Four motor leads, a bundle 19 mm across, run through the hollow drive of a robot's forearm, and this part keeps them from touching the drive's fast inner shaft. It is carried by the forearm's shaft in a 34 mm hole, 12.5 mm long, and is put in from the forearm's side, where the hole opens in a flat floor; behind the hole, the reducer's input and its pulley have a 36 mm bore, spin at up to 2,500 rpm and end 91.5 mm behind that floor. The leads twist by ±178° and load it only by rubbing, there is no access for tools from behind, and 400 a year are needed.

Leads that rub need a smooth, soft wall, and a part without access from behind should fix itself. Acetal does both, and it turns well from bar.

A 42 mm collar stops against the floor. Behind the hole, a barb 34.7 mm across springs out with 0.2 mm of end play. Passing the 34 mm hole squeezes it by only 0.7 / 34 = 2%, which acetal takes elastically. Between them, the seat is 34.08 mm across, so the tube is held tight and does not rattle.

Further back the outside is 33.6 mm, which leaves 1.2 mm to the spinning bore. The tube reaches 93 mm behind the floor, 1.5 mm past the pulley, so no lead can touch the pulley's edge. The 29 mm bore leaves 5 mm round the bundle for its twist, with a wall of 2.3 mm. The twisting leads would chafe on a square edge at either end of the bore, so both edges are rounded to a radius of 1 mm; the rear face, 1.3 mm wide, has room for it.

The part in CadQuery (millimetres):

```python
"""Axis 4 cable tube. Keeps the wrist's cables off the fast input of reducer 4; its barb snaps behind the shaft's floor."""

import cadquery as cq

PRESS = 0.02  # the tube's seat is larger than its hole by four times this, on the diameter
WAVE_4_PILOT_H = 3
SHAFT_4_FLOOR = 10
TUBE_4_D, TUBE_4_BORE, TUBE_4_COLLAR, TUBE_4_L, TUBE_4_BARB = 34, 29, 42, 93, 0.35
TUBE_4_EDGE_R = 1  # at both ends of the bore, where the twisting leads rub

TUBE_4_SEAT, TUBE_4_CATCH = TUBE_4_D + 4 * PRESS, 0.3 - SHAFT_4_FLOOR - WAVE_4_PILOT_H
TUBE_4_OUTSIDE = [(TUBE_4_D / 2 - 1.2, -TUBE_4_L), (TUBE_4_D / 2 - 0.2, 1 - TUBE_4_L), (TUBE_4_D / 2 - 0.2, TUBE_4_CATCH - 4),
                  (TUBE_4_D / 2 + TUBE_4_BARB, TUBE_4_CATCH - 1), (TUBE_4_D / 2 + TUBE_4_BARB, TUBE_4_CATCH),
                  (TUBE_4_SEAT / 2, TUBE_4_CATCH), (TUBE_4_SEAT / 2, 0), (TUBE_4_COLLAR / 2, 0), (TUBE_4_COLLAR / 2, 3)]
TUBE_4_INSIDE = [(TUBE_4_BORE / 2, -TUBE_4_L), (TUBE_4_BORE / 2, 3)]

tube = (
    cq.Workplane("XZ")
    .polyline(TUBE_4_OUTSIDE + TUBE_4_INSIDE[::-1])
    .close()
    .revolve(360, (0, 0, 0), (0, 1, 0))
    .edges("%CIRCLE")
    .edges(cq.selectors.RadiusNthSelector(0))
    .fillet(TUBE_4_EDGE_R)
)

result = tube
```
